The moving bar of a small air slide runs between two roller rows in a body channel 11.6 mm wide, whose floor lies 4.5 mm below the roller line and whose top edges lie 4 mm above it. Heights are from that line, lengths from the bar's front end. The bar holds two steel tracks, 4.38 mm high, 2.6 mm thick and 37.4 mm long, with faces 9.8 mm apart; a front plate on M3 screws at −1.7 and +4.2 mm and two 2 mm dowels at +5.9 mm, 8.4 mm apart; a rear M3 screw and washer at +0.2 mm; and a 3.5 mm stop pin at 26.8 mm, struck at −6.7 mm with 475 N. Tools sit on top at +7.9 mm, on #6-32 screws 23.8 mm apart and 3/32 inch dowels 12.7 mm apart, centred at 21.1 mm, with up to 111 N; 1,200 bars a year.

The tracks take the rolling pressure, so the bar itself can be light: 6061-T6, milled and hard anodised. The track grooves and all holes are masked and stay bare: a hard coat 0.025 to 0.05 mm thick would narrow them by as much, and the tracks and the stop pin have only 0.02 mm of play, which retaining compound fills. A groove in each flank holds a track and leaves an I section with a web 4.6 mm wide.

The top flange is 12.4 mm wide and 3.7 mm thick. It covers the 11.6 mm channel and runs 0.2 mm above the body's edges. Below it the bar is 9.8 mm wide and clears the channel floor by 0.3 mm.

The stop pin's seat is 7.1 mm deep and goes up into the web, where it leaves only about 0.5 mm on each side. It is therefore cut before the track grooves, while the metal around it is still solid. The blow acts along the bar, where the web is long.

The bar is 37.5 mm long, 0.1 mm more than the tracks, so plate and washer clamp on the bar. Both grooves are milled in one set-up to keep them parallel.

The part in CadQuery (millimetres):

```python
"""Slide bar. Origin: on the front end, midway between the roller rows."""

import cadquery as cq

UNC_6 = (3.51, 0.794)
M3 = (3, 0.5)
DOWEL_D = 2.4  # slip fit for a 3/32 inch dowel
BAR_END_TAP_DEPTH = 6.3
BUTTON_TAP_DEPTH = 5
EDGE = 0.25  # edge break
LEAD_IN = 0.3
CHANNEL_Y = 28
DOWEL_DEPTH = 2.5
GUIDE_Y, ROW_Z = 32.5, 5.3  # the lines of the roller centres
TRACK_H = 4.4
TRACK_GAP = 0.8
MOVING_TRACK_T = 2.6
PIN_D, PIN_L, PIN_AT, PIN_PLAY = 3.5, 11, 26.8, 0.02  # PIN_AT from the bar's front end; retaining compound fills the play
STOP_SLOT_Y = 24
PIN_CLEAR = 0.4
BAR_L, BAR_W, BAR_T, TOP_Y, BAR_CLEAR = 37.5, 12.4, 3.7, 40.4, 0.3
BAR_HOLES_AT, BAR_TAP_PITCH, BAR_DOWEL_PITCH = 21.1, 23.8, 12.7  # for #6-32 UNC screws
BAR_TAP_DEPTH, BAR_CSK = 4.2, 4.3
BAR_SCREW_Y = (30.8, 36.7)
PLATE_DOWEL_D = 2
PLATE_DOWEL_IN = 4.5
PLATE_DOWEL_Y = 38.4
PLATE_DOWEL_SPAN = 8.4
WASHER_Y = 32.7
MOVING_FACE = ROW_Z - TRACK_GAP / 2
WEB_Z = MOVING_FACE - MOVING_TRACK_T
BAR_TOP, BAR_BOTTOM = TOP_Y - GUIDE_Y, CHANNEL_Y + BAR_CLEAR - GUIDE_Y  # from the roller line
BAR_TAPS = [BAR_HOLES_AT + k * BAR_TAP_PITCH / 2 for k in (-1, 1)]
BAR_DOWELS = [BAR_HOLES_AT + k * BAR_DOWEL_PITCH / 2 for k in (-1, 1)]
PLATE_DOWELS = [(PLATE_DOWEL_Y, k * PLATE_DOWEL_SPAN / 2) for k in (-1, 1)]  # y, z
PIN_Y = STOP_SLOT_Y + PIN_CLEAR
PIN_DEPTH = PIN_Y + PIN_L - GUIDE_Y - BAR_BOTTOM


def tapped_hole(body, face, points, thread, depth, csk=None):
    """A blind thread at each point of a face, and its tap drill 1.5 pitches deeper."""
    d = thread[0]
    return (
        body.copyWorkplane(face)
        .pushPoints(points)
        .cskHole(d, csk or d + 0.4, 90, depth)
        .pushPoints(points)
        .hole(tap_drill(thread), drill_depth(thread, depth))
    )


def tap_drill(thread):
    return round((thread[0] - thread[1]) * 20) / 20


def drill_depth(thread, depth):
    return round(depth + 1.5 * thread[1] + 0.05, 1)


def dowel_hole(body, face, points, depth, d=DOWEL_D):
    return (
        body.copyWorkplane(face)
        .pushPoints(points)
        .cskHole(d, d + 0.2, 90, depth)
        .pushPoints(points)
        .hole(d - 0.2, depth + 0.5)
    )


# Working planes on the faces, their normals pointing out of the metal
top = cq.Workplane("ZX", origin=(0, BAR_TOP, 0))  # local z, x
bottom = cq.Workplane("XZ", origin=(0, BAR_BOTTOM, 0))  # local x, z
front = cq.Workplane("ZY")  # local z, y
back = cq.Workplane("YZ", origin=(BAR_L, 0, 0))  # local y, z

half = [
    (BAR_BOTTOM, MOVING_FACE),
    (-TRACK_H / 2, MOVING_FACE),
    (-TRACK_H / 2, WEB_Z),
    (TRACK_H / 2, WEB_Z),
    (TRACK_H / 2, MOVING_FACE),
    (BAR_TOP - BAR_T, MOVING_FACE),
    (BAR_TOP - BAR_T, BAR_W / 2),
    (BAR_TOP, BAR_W / 2),
]
bar = (
    cq.Workplane("YZ")
    .polyline(half + [(y, -z) for y, z in reversed(half)])
    .close()
    .extrude(BAR_L)
    .edges("|X")
    .edges(">Y")
    .chamfer(EDGE)
)

bar = tapped_hole(bar, top, [(0, x) for x in BAR_TAPS], UNC_6, BAR_TAP_DEPTH, BAR_CSK)
bar = dowel_hole(bar, top, [(0, x) for x in BAR_DOWELS], DOWEL_DEPTH)
bar = (
    bar.copyWorkplane(bottom)
    .pushPoints([(PIN_AT, 0)])
    .cskHole(PIN_D + PIN_PLAY, PIN_D + 2 * LEAD_IN, 90, PIN_DEPTH)
    .pushPoints([(PIN_AT, 0)])
    .hole(PIN_D - 0.2, PIN_DEPTH + 0.5)
)
bar = tapped_hole(bar, front, [(0, y - GUIDE_Y) for y in BAR_SCREW_Y], M3, BAR_END_TAP_DEPTH)
bar = dowel_hole(bar, front, [(z, y - GUIDE_Y) for y, z in PLATE_DOWELS], PLATE_DOWEL_IN, PLATE_DOWEL_D)
bar = tapped_hole(bar, back, [(WASHER_Y - GUIDE_Y, 0)], M3, BUTTON_TAP_DEPTH)

result = bar
```
